The front caster of a robot vacuum needs a fork that swivels endlessly and holds a roller 20 mm across and 16 wide on a 3 mm steel pin. Taking the swivel axis at floor level as datum, the roller's axis trails by 6 mm at height 10; the chassis offers a round well 41.6 mm wide from height 10 to a roof at 30, and above it a 4.3 mm bore for a 4 mm headed steel stem that is fixed in the fork. If the robot is set down on its nose the caster takes all 32 N, and door bars reach it along the chassis's underside at height 10 and must not catch; 100,000 a year, among dust and hair.

The fork turns against the well's roof for its whole life without grease, so it is moulded in acetal. A 9 mm hub rises to height 29.8 and takes the thrust close to the stem. The stem is pressed into a 3.96 mm bore.

A round skirt, 38.4 mm across, nearly fills the well. It leaves 1.6 mm to turn in and little room for hair to enter.

Two cheeks carry the roller's pin, each about 2.6 mm thick at the pin. The full load gives 32 / (2 × 2.6 × 3) = 2 MPa on the holes. The cheeks are also skids: their undersides start at height 10 to 10.6, about the level at which a bar's edge arrives, and slope down to 3.5 beside the roller. The edge thus lifts the nose until the roller takes over. They slope up again behind, but that does not help on the way back: the roller reaches 6 + 10 = 16 mm behind the swivel axis and stands out past this slope, so an edge at height 10 meets it level with its pin and catches. The fork must first swing round on the floor, so that the long slope leads again. As drawn, the robot must therefore not back over a bar that already lies between the caster and the drive wheels; its control has to drive on over the bar first.

CAD program (CadQuery, mm):

```python
"""Caster fork."""

import cadquery as cq

DRAFT = 0.6
CASTER_TRAIL = 6
CASTER_R = 10
Z_CASTER_ROOF = 30

Z_FORK = (12.5, 23, Z_CASTER_ROOF - 0.2)
FORK_SKID = [(-17, 11), (CASTER_TRAIL - 4, 3.5), (CASTER_TRAIL + 4, 3.5), (17, 11.5)]  # y, z


def make_caster_fork():
    """Its skirt stays inside the chassis; the two cheeks are skids that lead a sill's edge down to the roller."""
    rim, seat, top = Z_FORK
    section = (
        cq.Sketch()
        .polygon([
            (19.2, rim), (19, 27), (4.5, 27), (4.5, top), (1.98, top), (1.98, seat),
            (4.5, seat), (4.5, 25), (17, 25), (17.2, rim), (19.2, rim),
        ])
        .vertices(cq.selectors.NearestToPointSelector((19, 27, 0)))
        .fillet(5)
        .reset()
        .vertices(cq.selectors.NearestToPointSelector((17, 25, 0)))
        .fillet(3)
        .reset()
    )
    fork = cq.Workplane("XZ").placeSketch(section).revolve(360, (0, 0, 0), (0, 1, 0))

    skid = cq.Workplane("YZ").polyline([*FORK_SKID, (17, 26), (-17, 26)]).close().extrude(20, both=True)
    outside = cq.Workplane("XY", origin=(0, 0, 26)).circle(36.4 / 2).extrude(-26, taper=DRAFT)
    x0, x1 = 8.15, 11.1
    cheeks = (
        cq.Workplane("XY", origin=(0, 0, 25.5))
        .pushPoints([(-(x0 + x1) / 2, 0), ((x0 + x1) / 2, 0)])
        .rect(x1 - x0, 40)
        .extrude(-25.5, taper=DRAFT)
        .intersect(skid)
        .intersect(outside)
    )

    axle = cq.Workplane("YZ").center(CASTER_TRAIL, CASTER_R).circle(2.96 / 2).extrude(25, both=True)
    return fork.union(cheeks).cut(axle)


result = make_caster_fork()
```
